- Middle of a steering servo's shell, carrying motor, gears, output and sensor. Datum: centre of the servo's underside; x toward the output, z up; mm.
- Motor: Ø16 × 15, axis (−11, 0), face z 19.6; boss Ø3.5 × 0.6; M1.6 screws on Ø10 at 60° and 240°.
- Gear pins Ø1.5: (−13.731, 3.328) and (−7.317, −1.570), z 19.6–24.6; (0.562, 0.177), z 12.3–24.1. Place within ±0.0125. Their gears start at z 20.8, 20.8 and 15. Sockets in the top cover prop their upper ends under load.
- Output bearing: bore 6, width 2.5, at (10.7, 0), from z 15.4.
- Sensor below it: Ø9.6 to z 13.6, shaft Ø3, ears at z 11.5, M1.6 at y ±6.6.
- Board: 20.8 × 16.6, x −2 to 18.8, top z 4.5; its two +x corners are cut away round the screw columns.
- Covers: seams z 4.4 and 14.1; M2 screws (±18.2, ±7.7).
- Grommet neck: 5.2 wide, −x end, up to z 4.4.
- Stall: about 200 N on the long pin, at most 60 N on each short one. Motor heat: 2.5 W.
- Space: 41.5 × 20.5. 5,000 a year.

Pin positions within ±0.0125 mm and 2.5 W of motor heat call for a stiff, conducting body with its seats cut together. I mill it from 6061-T6: cavities from below, then deck, post and pin holes from above in one clamping.

Between the motor's face and the short pins' gears there is 1.2 mm. A 1.0 mm roof and 0.2 mm thrust pads use all of it, which gives those pins their grip. The long pin gets 2.7 mm. The holes are 1.48 mm, a press fit.

The bearing slides on a 5.99 mm post. Its 3.4 mm bore clears the sensor's shaft and leaves a 1.3 mm wall.

The motor bore is 16.1 mm, and a 3.53 mm pilot centres the boss. The bore breaks out through the carrier's front flat. Ledges at z 4.5 seat the board. Spigots 0.8 mm inside the outline locate both covers. Three outside grooves add cooling surface.

The part in build123d (millimetres):

```python
"""Middle case."""

from math import acos, atan2, cos, degrees, dist, radians, sin
from typing import NamedTuple
from build123d import *

LENGTH = 41
WIDTH = 20
CORNER_R = 2
LOWER_SEAM, UPPER_SEAM, DECK = 4.4, 14.1, 15
EDGE, BEVEL = 0.2, 0.3  # edge breaks and lead-ins
RIM = 0.8
SPIGOT_H = 0.8
GROOVES, GROOVE_PITCH, GROOVE_W, GROOVE_DEPTH = 3, 2, 1, 0.5
SCREW_X, SCREW_Y, SCREW_HOLE = 18.2, 7.7, 2.2
COLUMN_R, CAVITY_R = 2.1, 1.6  # metal round the screws, and the cavities' corners
TRAY_WALL = 1.4
NOTCH_W = 5.2
MOTOR_AT = (-11, 0)
MOTOR_FACE = 19.6
MOTOR_BORE = 16.1
PILOT_D = 3.53
MOTOR_SCREW_R = 5
MOTOR_SCREW_ANGLE = 60
MOTOR_SCREW_HEAD = 2.6
SMALL_SCREW_D = 1.6
SMALL_SCREW_HOLE = 1.7
CARRIER_X, CARRIER_R, CARRIER_TOP = -10.5, 8.9, 20.6
CARRIER_FRONT, CARRIER_BACK, CARRIER_W = -18, -2.1, 17.1


class Gear(NamedTuple):
    module: float
    teeth: int
    shift: float = 0

    @property
    def tip(self):
        return self.module * (self.teeth + 2 + 2 * self.shift)

    @property
    def root(self):
        return self.module * (self.teeth - 2.5 + 2 * self.shift)


MOTOR_PINION = Gear(0.3, 8, 0.35)
WHEEL_1 = Gear(0.3, 20)
SHORT_PINION, WHEEL_2, WHEEL_3 = Gear(0.3, 10, 0.4), Gear(0.3, 43), Gear(0.3, 43)
LONG_PINION, OUTPUT_WHEEL = Gear(0.4, 9, 0.35), Gear(0.4, 41)
LONG_PIN_L = 11.8
PIN_3_TOP = 24.1
PIN_HOLE = 1.48
PIN_LEAD = 0.1
PAD_D = 2.2
PAD_H = 0.2
END_PLAY = 0.1
OUTPUT_AT, PIN_3_ANGLE, PIN_2_ANGLE = (10.7, 0), 179, 192.5
OUTPUT_FOOT = 15.4
BEARING_W = 2.5
INNER_SHOULDER_D = 7
POST_D = 5.99
POT_D = 9.6
POT_TOP = 13.6
POT_SCREW_Y = 6.6
POT_SHAFT_HOLE = 3.4
CEILING, CAVITY_W, CAVITY_X, LEDGE_X, LEDGE = 11.5, 17, (-1.2, 17.8), (-2.2, 19), 4.5
UP = (Align.CENTER, Align.CENTER, Align.MIN)
DOWN = (Align.CENTER, Align.CENTER, Align.MAX)


def polar(radius, angle, about=(0, 0)):
    return (about[0] + radius * cos(radians(angle)), about[1] + radius * sin(radians(angle)))


def heading(a, b):
    return degrees(atan2(b[1] - a[1], b[0] - a[0]))


def centres(pinion, wheel):
    return pinion.module * ((pinion.teeth + wheel.teeth) / 2 + pinion.shift)


def third_corner(a, from_a, b, from_b):
    """The point at these distances from a and b, left of the line from a to b."""
    base = dist(a, b)
    return polar(from_a, heading(a, b) + degrees(acos((from_a**2 + base**2 - from_b**2) / (2 * from_a * base))), a)


PIN_3_AT = polar(centres(LONG_PINION, OUTPUT_WHEEL), PIN_3_ANGLE, OUTPUT_AT)
PIN_2_AT = polar(centres(SHORT_PINION, WHEEL_3), PIN_2_ANGLE, PIN_3_AT)
PIN_1_AT = third_corner(MOTOR_AT, centres(MOTOR_PINION, WHEEL_1), PIN_2_AT, centres(SHORT_PINION, WHEEL_2))
CORNERS = [(sx * SCREW_X, sy * SCREW_Y) for sx, sy in ((1, 1), (-1, 1), (-1, -1), (1, -1))]
MOTOR_SCREWS = [polar(MOTOR_SCREW_R, MOTOR_SCREW_ANGLE + turn, MOTOR_AT) for turn in (180, 0)]
POT_SCREWS = [(OUTPUT_AT[0], side * POT_SCREW_Y) for side in (-1, 1)]
GROOVE_LEVELS = [(LOWER_SEAM + UPPER_SEAM - GROOVE_W) / 2 + (k - (GROOVES - 1) / 2) * GROOVE_PITCH for k in range(GROOVES)]
CASE_FOOT = LOWER_SEAM - SPIGOT_H
GEAR_FOOT = CARRIER_TOP + PAD_H
PIN_3_FOOT = PIN_3_TOP - LONG_PIN_L
POST_TOP = OUTPUT_FOOT + BEARING_W - END_PLAY


def case_outline(inset=0):
    with BuildSketch(mode=Mode.PRIVATE) as sketch:
        RectangleRounded(LENGTH - 2 * inset, WIDTH - 2 * inset, CORNER_R - inset)
    return sketch.sketch


def cavity_outline(span, inset=0):
    """A cavity from x to x that leaves the screws' columns standing."""
    with BuildSketch(mode=Mode.PRIVATE) as sketch:
        with Locations((sum(span) / 2, 0)):
            Rectangle(span[1] - span[0] - 2 * inset, CAVITY_W - 2 * inset)
        with Locations(*CORNERS):
            Circle(COLUMN_R + inset, mode=Mode.SUBTRACT)
        fillet(sketch.vertices(), CAVITY_R - inset)
    return sketch.sketch


def carrier_outline():
    with BuildSketch(mode=Mode.PRIVATE) as sketch:
        with Locations((CARRIER_X, 0)):
            Circle(CARRIER_R)
        with Locations(((CARRIER_FRONT + CARRIER_BACK) / 2, 0)):
            Rectangle(CARRIER_BACK - CARRIER_FRONT, CARRIER_W, mode=Mode.INTERSECT)
    return sketch.sketch


def level(z):
    return Plane.XY.offset(z)


def rim_at(part, z):
    """The outer edges of the faces that lie at a height."""
    faces = part.faces().filter_by(Plane.XY).filter_by_position(Axis.Z, z - 0.01, z + 0.01)
    return [edge for face in faces for edge in face.outer_wire().edges()]


def round_edges(part, z, diameter):
    """The circular edges of a diameter at a height."""
    circles = part.edges().filter_by(GeomType.CIRCLE).filter_by_position(Axis.Z, z - 0.01, z + 0.01)
    return circles.filter_by(lambda edge: abs(2 * edge.radius - diameter) < 0.005)


with BuildPart() as case:
    with BuildSketch(level(LOWER_SEAM)):
        add(case_outline())
    extrude(amount=UPPER_SEAM - LOWER_SEAM)
    chamfer(rim_at(case, LOWER_SEAM) + rim_at(case, UPPER_SEAM), EDGE)
    # Cooling grooves
    with BuildSketch(*map(level, GROOVE_LEVELS)):
        add(case_outline(-GROOVE_DEPTH))
        add(case_outline(GROOVE_DEPTH), mode=Mode.SUBTRACT)
    extrude(amount=GROOVE_W, mode=Mode.SUBTRACT)
    # Spigots for both covers; the upper one is the gear deck
    with BuildSketch(level(CASE_FOOT)):
        add(case_outline(RIM))
    extrude(amount=DECK - CASE_FOOT)
    chamfer(rim_at(case, CASE_FOOT), EDGE)
    chamfer(rim_at(case, DECK), BEVEL)
    # Motor carrier; the bore breaks out through its front flat
    with BuildSketch(level(DECK)):
        add(carrier_outline())
    extrude(amount=CARRIER_TOP - DECK)
    with Locations((*MOTOR_AT, MOTOR_FACE)):
        Cylinder(MOTOR_BORE / 2, MOTOR_FACE, align=DOWN, mode=Mode.SUBTRACT)
    chamfer(round_edges(case, CASE_FOOT, MOTOR_BORE), EDGE)
    with Locations((*MOTOR_AT, CARRIER_TOP)):
        Hole(PILOT_D / 2)
    with Locations(*[(*at, CARRIER_TOP) for at in MOTOR_SCREWS]):
        CounterSinkHole(SMALL_SCREW_HOLE / 2, MOTOR_SCREW_HEAD / 2, counter_sink_angle=90)
    # Thrust pads and holes for the gear pins
    with Locations((*PIN_1_AT, CARRIER_TOP), (*PIN_2_AT, CARRIER_TOP)):
        Cylinder(PAD_D / 2, PAD_H, align=UP)
    with Locations((*PIN_1_AT, MOTOR_FACE), (*PIN_2_AT, MOTOR_FACE), (*PIN_3_AT, PIN_3_FOOT)):
        Cylinder(PIN_HOLE / 2, LONG_PIN_L, align=UP, mode=Mode.SUBTRACT)
    chamfer(round_edges(case, GEAR_FOOT, PIN_HOLE) + round_edges(case, DECK, PIN_HOLE), PIN_LEAD)
    # Hollow post for the lower bearing
    with Locations((*OUTPUT_AT, DECK)):
        Cylinder(INNER_SHOULDER_D / 2, OUTPUT_FOOT - DECK, align=UP)
        Cylinder(POST_D / 2, POST_TOP - DECK, align=UP)
    chamfer(round_edges(case, POST_TOP, POST_D), BEVEL)
    with Locations((*OUTPUT_AT, POST_TOP)):
        Hole(POT_SHAFT_HOLE / 2)
    # Room for the board and the sensor
    extrude(cavity_outline(CAVITY_X), CEILING, mode=Mode.SUBTRACT)
    extrude(cavity_outline(LEDGE_X), LEDGE, mode=Mode.SUBTRACT)
    with Locations(OUTPUT_AT):
        Cylinder((POT_D + END_PLAY) / 2, POT_TOP + END_PLAY, align=UP, mode=Mode.SUBTRACT)
    with Locations(*[(*at, DECK) for at in POT_SCREWS]):
        Hole(SMALL_SCREW_D / 2, DECK - CEILING)
    # Gap in the lower spigot for the grommet
    with Locations((-LENGTH / 2, 0, LOWER_SEAM)):
        Box(4 * TRAY_WALL, NOTCH_W, SPIGOT_H, align=DOWN, mode=Mode.SUBTRACT)
    with Locations(*[(*at, DECK) for at in CORNERS]):
        Hole(SCREW_HOLE / 2)

result = case.part
```
